A robot's head turns on a 35 mm spindle in two bearings, 35 x 47 x 7 mm, whose facing sides must stand 28.0 mm apart. The bearings are already in their housing when the spindle, which has a 0.5 mm chamfer on its end, is pressed through both from above with roughly 3 kN. The lower inner ring is backed by a tube. The spacer between the inner rings has to carry that force past the balls, and must lie nearly central before the spindle arrives, since nobody can reach it. Around it stands a fixed sleeve with a 43 mm bore. The inner rings are 38.8 mm across at their faces, and the outer rings begin at 38.9. Later it turns with the head. Yearly quantity: 300.

Two diameters pull against each other. The ends may touch only the inner rings, so they are 38.6 mm across. A plain tube of that size could drop 2.2 mm off centre in the 43 mm sleeve, and the spindle would hit its edge.

So the middle is thicker, at 42.4 mm. The fixed sleeve, which has a little play itself, then holds it within about 0.4 mm of centre, and the spindle's 0.5 mm chamfer picks it up. The narrow ends are 1.5 mm long, which keeps the thick part clear of the outer rings.

The bore is 35.1 mm, so the spindle passes freely and grips only the bearings. The length is the full 28.0 mm, because this piece sets the distance.

Beyond the rings' rounded corners each end bears on π/4 x (38.6² - 35.6²) = 175 mm². Three kilonewtons give 17 MPa, little for 6061. It is turned from tube and is the same from either end, so it can't go in the wrong way round.

The model, in CadQuery:

```python
"""Neck inner spacer."""

import cadquery as cq

MOULD_WALL = 2.5
COLLAR_FLOOR = 1260
BEAM_TOP = 1207
BEARING_W = 7
RING_STEP = 3.8


class Drive:
    def __init__(self, shaft, seat, length, land):
        self.shaft, self.seat, self.length, self.land = shaft, seat, length, land


NECK_DRIVE = Drive(shaft=35, seat=47, length=COLLAR_FLOOR - MOULD_WALL - BEAM_TOP, land=8.5)  # 6807 bearings


def spacer_sizes(drive):
    """Between the outer rings: outside, bore, length."""
    return drive.seat - 0.2, drive.seat - 4, drive.length - drive.land - 2 * BEARING_W - 0.1


def inner_spacer_profile(drive):
    """Between the inner rings, so that the shaft is pressed in without loading the balls; its body centres it in the outer spacer."""
    land, body, length = (drive.shaft + RING_STEP) / 2 - 0.1, spacer_sizes(drive)[1] / 2 - 0.3, drive.length - drive.land - 2 * BEARING_W
    end = [(drive.shaft / 2 + 0.05, 0), (land, 0), (land, 1.5), (body, 1.5)]
    return end + [(r, length - z) for r, z in end[::-1]]


profile = inner_spacer_profile(NECK_DRIVE)

result = cq.Workplane("XZ").polyline(profile).close().revolve(360, (0, 0, 0), (0, 1, 0))
```
